We need the upright that, in a pair, carries the antenna at the tail of a small quadcopter. Measure y to the rear from the frame's centre, and heights from the deck.

Below, the deck has a slot 3.75 x 2.05 mm, 2 mm deep, centred at y = 25.4, and offers a flat seat back to y = 33. Above, 25 mm up, a cover that lifts off has a slot 3.85 x 2.05 mm at the same y. The antenna's plate is 2 mm thick and passes through the upright with a tenon 6 mm wide. The tenon's upper front corner is at y = 29.5, height 21, and it slopes down to the rear at 42 degrees.

The tail's centre of mass is near y = 30, and it must stand with the cover off, unglued. A catch on the antenna can put 240 N·mm into each upright through the tenon. Dry use, low price, 4,000 a year.

Standing alone comes first. The foot runs from y = 22 to 33, so the centre of mass at 30 falls inside it, and the 3.8 mm lower tab is 0.05 mm tight in the deck. The upper tab slips into the cover. The shoulders are 25.05 mm apart, so the cover's screws clamp the plate.

It is routed from 2 mm phenolic laminate, which fits the slots and the price.

The tenon's slot is 5.95 mm long, again 0.05 mm tight, and 2.05 mm wide, with relieved corners. Between the reliefs its long faces are straight for only 4.4 mm, and the tenon, with 0.05 mm of play across, bears near their ends. With 1 mm bearing at each end the couple is 3.4 mm apart, so 240 N·mm makes 71 N on 1 x 2 mm of edge, or 35 MPa; phenolic laminate takes over 100 MPa on edge. A wall of 1.8 mm, and 1.6 mm at the reliefs, wraps the slot's rear end; how it stands up to a snag is to be tested. Under the slot the back edge runs down to the heel with a 3 mm radius at the turn.

The model, in CadQuery:

```python
"""Rear plate, drawn flat: x is the brief's y, y the height above the deck, z the plate's thickness."""

import cadquery as cq

PLATE_T = 2  # the thin plates of a kit come from one sheet, and the slots are cut to that sheet as measured
POST_L = 25  # of the standoffs that carry the cover, or top plate
TAB_L = 3.8
TAB_H = 1.9
TAB_LEAD_IN = 0.3
TAB_PLAY = 0.05  # across every slot, and along those of the top plate, which lifts off
TAB_GRIP = 0.05  # the slots of deck and rear plates are this much short: a push fit on their narrow end lands
UPRIGHT_NIP = 0.05  # the top screws clamp the uprights' shoulders before the top plate seats on the standoffs
UPRIGHT_H = POST_L + UPRIGHT_NIP
CUTTER_R = 0.55  # the least inside radius, just over a 1 mm cutter's
RELIEF_SHIFT = 0.35  # of a corner relief's centre from both faces
REAR_GAP = 9.7
REAR_TAB = ((REAR_GAP + PLATE_T) / 2, 25.4)
HEEL_Y = 33
REAR_FRONT_Y = 22
REAR_FRONT = [(REAR_FRONT_Y, UPRIGHT_H, 0.4), (REAR_FRONT_Y, 0, 0.4)]
REAR_TOP = [(29.5, UPRIGHT_H, 0.4)]
ANTENNA_EDGE = (29.5, 21)  # upper front edge of the antenna plate
ANTENNA_TILT = 42
ANTENNA_PLANE = cq.Plane(origin=(*ANTENNA_EDGE, 0)).rotated((0, 0, -ANTENNA_TILT))
TENON_W = 6  # in the rear plates; it takes the antenna's lever
TENON_WALL = 1.8  # of rear plate round the tenon


def contour(corners):
    body = cq.Workplane("XY").polyline([c[:2] for c in corners]).close().extrude(PLATE_T)
    for x, y, radius in corners:
        body = body.edges(cq.selectors.NearestToPointSelector((x, y, PLATE_T / 2))).fillet(radius)
    return body


def tab_slot(plane, center, length):
    """The slot, along the plane's x, for a plate's tab, with dog-bone reliefs for the tab's square corners."""
    width = PLATE_T + TAB_PLAY
    return (
        cq.Workplane(plane)
        .center(*center)
        .rect(length, width)
        .extrude(PLATE_T)
        .rarray(length - 2 * RELIEF_SHIFT, width - 2 * RELIEF_SHIFT, 2, 2)
        .circle(CUTTER_R)
        .extrude(PLATE_T)
    )


def upright(corners, tab_y):
    """An upright plate, with a relieved tab for the deck and one for the top plate."""
    middle = cq.Workplane("XY", origin=(tab_y, UPRIGHT_H / 2, 0))
    tabs = (
        middle.box(TAB_L, UPRIGHT_H + 2 * TAB_H, PLATE_T, centered=(True, True, False))
        .edges("|Z")
        .chamfer(TAB_LEAD_IN)
    )
    reliefs = (
        middle.rarray(TAB_L + 2 * RELIEF_SHIFT, UPRIGHT_H + 2 * RELIEF_SHIFT, 2, 2)
        .circle(CUTTER_R)
        .extrude(PLATE_T)
    )
    return contour(corners).union(tabs).cut(reliefs)


def on_antenna_plate(along, above):
    """A place in the rear plate, measured from the antenna plate's upper front edge."""
    return ANTENNA_PLANE.toWorldCoords((along, above))


crest = on_antenna_plate(TENON_W + TENON_WALL, TENON_WALL)
under = on_antenna_plate(TENON_W + TENON_WALL, -PLATE_T - TENON_WALL)
back = [(HEEL_Y, 0, 0.4), (under.x, under.y, 3), (crest.x, crest.y, TENON_WALL)]

result = upright(REAR_FRONT + back + REAR_TOP, REAR_TAB[1]).cut(
    tab_slot(ANTENNA_PLANE, (TENON_W / 2, -PLATE_T / 2), TENON_W - TAB_GRIP)
)
```
